A drone motor cools itself through its spinning bell. The bell's flat top is 100 mm across and has 14 open grooves, 10 mm wide and 3 mm deep, which run from air holes out to the rim. They pump air only when they are closed from above, and that is this part's job.

In the middle of the bell stands a 22 mm pilot, 4 mm high. It must centre this part and also the propeller hub that sits on top. Four M4 screws go through the hub into the bell, 9 mm to each side of the axis one way and 13 mm the other.

The part is clamped between hub and bell, and passes on 205 N of lift and 8 N·m at up to 4,200 rpm. Spray drifts over it. Quantity: 2,000 a year.

To turn the grooves into ducts, the cover has to reach their outer ends, so it is a full 100 mm disc. Any less would let the air out before the rim.

It lies in the clamped joint under the propeller, where a plastic disc would creep and loosen the screws. I cut it by laser from 1.5 mm 6061-T6 sheet, which stays flat and even in thickness. At 1.5 mm it leaves 2.5 mm of the pilot for the hub.

The middle hole is 22.2 mm, a close slide over the pilot, which keeps the disc in balance. The four screw holes are 4.5 mm, so the pilot alone does the centring. Spinning stresses it little: the rim runs at 22 m/s. It is tumbled to take off the laser's burr, then anodised against the spray.

The model, in FreeCAD:

```python
"""Bell cover."""

import FreeCAD as App
import Part
from FreeCAD import Vector

BELL_D = 100
COVER = 1.5
PILOT_D = 22
HUB_SCREW = (9, 13)
CLEAR = {2.5: 2.9, 3: 3.4, 4: 4.5, 5: 5.5, 6: 6.6}


def both_sides(points):
    return [(side * x, y) for x, y in points for side in (1, -1)]


def four(x, y):
    return both_sides([(x, y), (x, -y)])


def down(points, z, d, depth):
    return [Part.makeCylinder(d / 2, depth, Vector(x, y, z), Vector(0, 0, -1)) for x, y in points]


def cover_holes():
    return down(four(*HUB_SCREW), COVER, CLEAR[4], COVER) + down([(0, 0)], COVER, PILOT_D + 0.2, COVER)


cover = Part.makeCylinder(BELL_D / 2, COVER)
cover = cover.cut(cover_holes())

result = cover
Part.show(result)
```
